A water bath's tank sweats above its 220 V power board, and this part catches the drops and leads them clear of the board and the mains inlet's tabs; 3,000 are needed a year. It fixes to the inner face of the case's rear wall, 1 mm mild steel that is powder-coated afterwards. Measured from that face, the bench and the bath's centreline (right as seen from behind), the board spans 82 mm left to 38 right, stands 9.6 out and ends 66 up; the tabs span 103 to 118 right and reach 31 out; the tank's underside is 69.2 up, curving at a 20.8 mm radius into a wall 16 mm from the case, and the tank is lowered in later, on legs that begin 43 mm out.

Drops have to land on a roof that covers both the board and the tabs, in the narrow space under the tank. One strip of 1.0 mm DC01, laser-cut with a single bend, does this. It is the same steel as the wall, so it can be spot-welded there and coated with the case.

The shield is 216 mm long and runs 10 mm past the board on the left and 6 mm past the tabs on the right. Its roof reaches 41 mm from the wall: 10 mm beyond the tabs, yet nearly 2 mm short of the tank's legs as they come down.

The roof leaves the wall 72 mm above the bench and falls 8°, so water runs to the free edge. The slope also makes it fit. A level roof at 72 mm would strike the tank, whose underside is at 69.2; the sloped one clears the tank's curve by about 1.6 mm and still passes over the board. The 14 mm lap up the wall leaves over 12 mm flat for the welds.

The part in FreeCAD (millimetres):

```python
"""Drip shield.

y = 0 is the inner face of the case's rear wall, with y pointing into the case and z up.
x = 0 lies 16 mm right of the bath's centreline, seen from behind; z = 0 lies 72 mm above the bench.
"""

import math
import FreeCAD as App
import Part
from FreeCAD import Vector

T = 1
DRIP_L = 216
DRIP_W = 41
DRIP_LAP = 14
DRIP_FALL = 8


def bent(points, t):
    """Section of a sheet along its middle line, bent at an inner radius of one thickness."""
    start, corner, end = points
    u = (start - corner).normalize()
    v = (end - corner).normalize()
    inward = (u + v).normalize()
    half = u.getAngle(v) / 2
    centre = corner + inward * (1.5 * t / math.sin(half))
    setback = 1.5 * t / math.tan(half)

    # Normals of the two legs, towards the inside of the bend
    nu = (centre - corner - u * setback).normalize()
    nv = (centre - corner - v * setback).normalize()

    outer_start, outer_end = start - nu * (t / 2), end - nv * (t / 2)
    inner_start, inner_end = start + nu * (t / 2), end + nv * (t / 2)
    outer = [centre - n * (2 * t) for n in (nu, inward, nv)]
    inner = [centre - n * t for n in (nv, inward, nu)]

    edges = [
        Part.LineSegment(outer_start, outer[0]).toShape(),
        Part.Arc(*outer).toShape(),
        Part.LineSegment(outer[2], outer_end).toShape(),
        Part.LineSegment(outer_end, inner_end).toShape(),
        Part.LineSegment(inner_end, inner[0]).toShape(),
        Part.Arc(*inner).toShape(),
        Part.LineSegment(inner[2], inner_start).toShape(),
        Part.LineSegment(inner_start, outer_start).toShape(),
    ]
    return Part.Face(Part.Wire(edges))


fall = math.radians(DRIP_FALL)
section = bent([
    Vector(-DRIP_L / 2, T / 2, DRIP_LAP),
    Vector(-DRIP_L / 2, T / 2, 0),
    Vector(-DRIP_L / 2, T / 2 + DRIP_W * math.cos(fall), -DRIP_W * math.sin(fall)),
], T)
shield = section.extrude(Vector(DRIP_L, 0, 0))

result = shield
Part.show(result)
```
